For a boxing robot: a right forearm with a closed fist that grips nothing. The user bends it by hand, and friction holds it.

- Datum: the elbow axis. "Out" is counted from the shoulder horn's face, away from the body.
- The elbow piece lies 11 to 26.5 mm out and is rounded to 10 mm about the axis. Its outer side has a recess 4.5 mm deep: a 7.8 mm radius round the axis, and a sector from 60 degrees behind straight down to 150 degrees forward.
- In the recess a 9.6 mm pocket holds a nylon washer whose face lies 20.6 mm out.
- An M3 screw with a 5.7 mm head clamps the joint from outside, over a 7 mm spring washer.
- Travel is 90 degrees forward from straight, with firm stops.
- A 1.2 mm cover plate is let into the outer face, from 14 mm above the axis to 36 mm below.
- In a fall the fist takes 100 N sideways.
- Yearly need: 100.

The fist's blow arrives at the elbow as bending, and there the recess leaves room for real thickness. A hub of 7.5 mm radius on a 120 degree web fills it, 0.3 mm clear of its floor. With the 3.5 mm cheek outside, the joint is 8 mm thick, and 6.8 mm under the cover plate. I estimate that it fails at about 175 N outward on the fist, which is still to be tested.

The elbow's sector is 210 degrees wide, so the web can turn 90 before its flanks meet the ends. No separate stops are needed.

A 9.2 mm spigot reaches in to the nylon washer. From outside, a 7.3 mm bore takes the spring washer and the screw's head. The forearm is cut away to 10.3 mm about the axis, with more room beside it for the elbow at full bend.

Fist, thumb and knuckles are one piece with the arm. Sintered PA12 makes such a shape without a mould. The hand has a hollow that the cover plate closes.

The model, in build123d:

```python
"""Right forearm."""

import functools
from build123d import *

X, Y, Z = Vector(1, 0, 0), Vector(0, 1, 0), Vector(0, 0, 1)
CUT = Mode.SUBTRACT
M3_CLEAR = 3.4
ELBOW_X = (11, 26.5)
ELBOW_R = 10
LAP_X, LAP_GAP, LAP_HUB_R, WEB_HALF = 22, 0.3, 7.5, 60
SPIGOT_D = 9.2
SPIGOT_END = 20.6
WAVE_SEAT = 26.6
HAND = ((5, 14, 30.3, 11), (0, 15.5, 30.3, 10), (-10, 17, 30.3, 10), (-21, 12.5, 32.5, 11), (-29, 9, 35.5, 13),
        (-36, 8.5, 36, 13), (-40, 9, 33, 13), (-42.5, 11.5, 26, 12.5), (-43.5, 13.5, 20.5, 12))
HAND_EDGE, FOREARM_TOP, COVER_TOP, COVER_END, COVER_T = 3, 17.5, 14, -36, 1.2
CROOK = ((-15, 6), (-15, -5.5), (-3.5, -10), (4, -10), (15, -0.5), (15, 6))  # room for the elbow over its whole range, as (y, z)
THUMB_JOINTS, THUMB_Z, THUMB_D, THUMB_T = ((28, -12.5), (12.5, -13), (11, -3)), (-26.5, -20.5), 7, 5  # root, knuckle and tip as (x, y)
THUMB_PIN = (2.6, 4.2)  # the ring round the pin in each of its joints
KNUCKLES, KNUCKLE_D = ((13, -35.5), (17, -38.5), (22, -38), (26.5, -36.5), (31, -35)), 4.4


def both(half):
    return -half, half


def stud(at, along, d, length, mode=Mode.ADD):
    with Locations(Plane(at, z_dir=along)):
        Cylinder(d / 2, length, align=(Align.CENTER, Align.CENTER, Align.MIN), mode=mode)


def bore(at, along, d, depth, lead_in=0.0):
    stud(at, along, d, depth, CUT)
    if lead_in:
        with Locations(Plane(at, z_dir=along)):
            Cone(d / 2 + lead_in, d / 2, lead_in, align=(Align.CENTER, Align.CENTER, Align.MIN), mode=CUT)


def outline(plane, corners):
    """A closed outline of (u, v) corners; a third number rounds that corner."""
    with BuildSketch(plane) as sketch:
        area = sum(a[0] * b[1] - b[0] * a[1] for a, b in zip(corners, [*corners[1:], corners[0]]))
        Polygon(*[c[:2] for c in corners[::1 if area > 0 else -1]], align=None)
        for u, v, radius in (c for c in corners if len(c) == 3):
            fillet(sketch.vertices().sort_by_distance((u, v, 0))[0], radius)
    return sketch.sketch


def rounded(plane, u, v, radius):
    return outline(plane, [(u[0], v[0], radius), (u[1], v[0], radius), (u[1], v[1], radius), (u[0], v[1], radius)])


def side_view(x):
    """The plane at x in which u is y and v is z."""
    return Plane.YZ.offset(x)


def front_view(y):
    """The plane at y in which u is x and v is z; it faces forward."""
    return Plane.XZ.offset(-y)


def lap(hub_r, first, last):
    """In side view: a hub on the elbow's axis, and a fan from it between two angles forward of straight down."""
    reach = 2 * ELBOW_R
    with BuildSketch() as sketch:
        with BuildLine():
            rim = CenterArc((0, 0), reach, 270 - last, last - first)
            Polyline(rim @ 1, (0, 0), rim @ 0)
        make_face()
        Circle(hub_r)
    return sketch.sketch


def cover_body(grow=0.0, out=0.0):
    """The plate on the back of the forearm and hand; grown, it is the recess that takes the plate."""
    rows = [(COVER_TOP + grow, *HAND[0][1:]), *(row for row in HAND if row[0] >= COVER_END)]
    return Solid.make_loft([
        (Plane.XY.offset(z) * Pos(x - (COVER_T - out) / 2, 0) * Wire.make_rect(COVER_T + out, 2 * (half - HAND_EDGE + 0.3 + grow))) for z, _, x, half in rows], ruled=True)


@functools.cache
def make_left_forearm():
    web, cheek, outer = LAP_X + LAP_GAP, ELBOW_X[1] + LAP_GAP, HAND[0][2]
    with BuildPart() as forearm:
        loft([rounded(Plane.XY.offset(z), (palm, back), both(half), HAND_EDGE) for z, palm, back, half in HAND], ruled=True)
        add(forearm_cheek(cheek))
        bore((0, 0, 0), X, 2 * (ELBOW_R + LAP_GAP), cheek)
        extrude(outline(side_view(0), CROOK), cheek, mode=CUT)
        with BuildSketch(side_view(web)):
            Rectangle(2 * ELBOW_R, 2 * ELBOW_R + 1)
            add(lap(LAP_HUB_R, -WEB_HALF, WEB_HALF), mode=Mode.INTERSECT)
        extrude(amount=cheek - web)
        stud((SPIGOT_END, 0, 0), X, SPIGOT_D, web - SPIGOT_END)
        add(thumb())
        for x, z in KNUCKLES:
            add(knuckle(x, z))
        add(cover_body(0.25, 2), mode=CUT)
        extrude(outline(front_view(6.5), [(40, -17), (21, -17), (14, -28), (14, -31), (40, -31)]), 13, mode=CUT)  # hollow
        bore((outer, 0, 0), -X, 7.3, outer - WAVE_SEAT)
        bore((outer, 0, 0), -X, M3_CLEAR, outer - SPIGOT_END)
    return forearm.part


def forearm_cheek(inner):
    """The plate that lies on the elbow's outer face, its top and sides rounded."""
    z, _, outer, half = HAND[0]
    with BuildPart() as part:
        extrude(outline(side_view(inner), [(-half, z), (half, z), (half, FOREARM_TOP, HAND_EDGE + 1), (-half, FOREARM_TOP, HAND_EDGE + 1)]), outer - inner)
        fillet(part.faces().sort_by(Axis.X)[-1].edges().sort_by(Axis.Z)[1:], HAND_EDGE)
    return part.part


def knuckle(x, z):
    half = HAND[5][3] + 1.2
    with BuildPart() as part:
        stud((x, -half, z), Y, KNUCKLE_D, 2 * half)
        fillet(part.edges().filter_by(GeomType.CIRCLE), 1)
    return part.part


def thumb():
    root, bend, tip = THUMB_JOINTS
    with BuildPart() as part:
        for x, y in (root, bend):
            stud((x, y, THUMB_Z[0]), Z, THUMB_D, THUMB_Z[1] - THUMB_Z[0])
        fillet(part.edges().filter_by(GeomType.CIRCLE), 1)
        with BuildSketch(Plane.XY.offset(THUMB_Z[0] + 0.5)):
            for limb in ((root, bend), (bend, tip)):
                SlotArc(Edge.make_line(*limb), THUMB_T)
        extrude(amount=THUMB_Z[1] - THUMB_Z[0] - 1)
        for z in THUMB_Z:
            with BuildSketch(Plane.XY.offset(z)):
                with Locations(root, bend):
                    Circle(THUMB_PIN[1] / 2)
                    Circle(THUMB_PIN[0] / 2, mode=CUT)
            extrude(amount=0.4, both=True, mode=CUT)
    return part.part


piece = make_left_forearm()
plane = Plane.YZ

with BuildPart() as other:
    add(mirror(piece, plane, mode=Mode.PRIVATE))

result = other.part
```
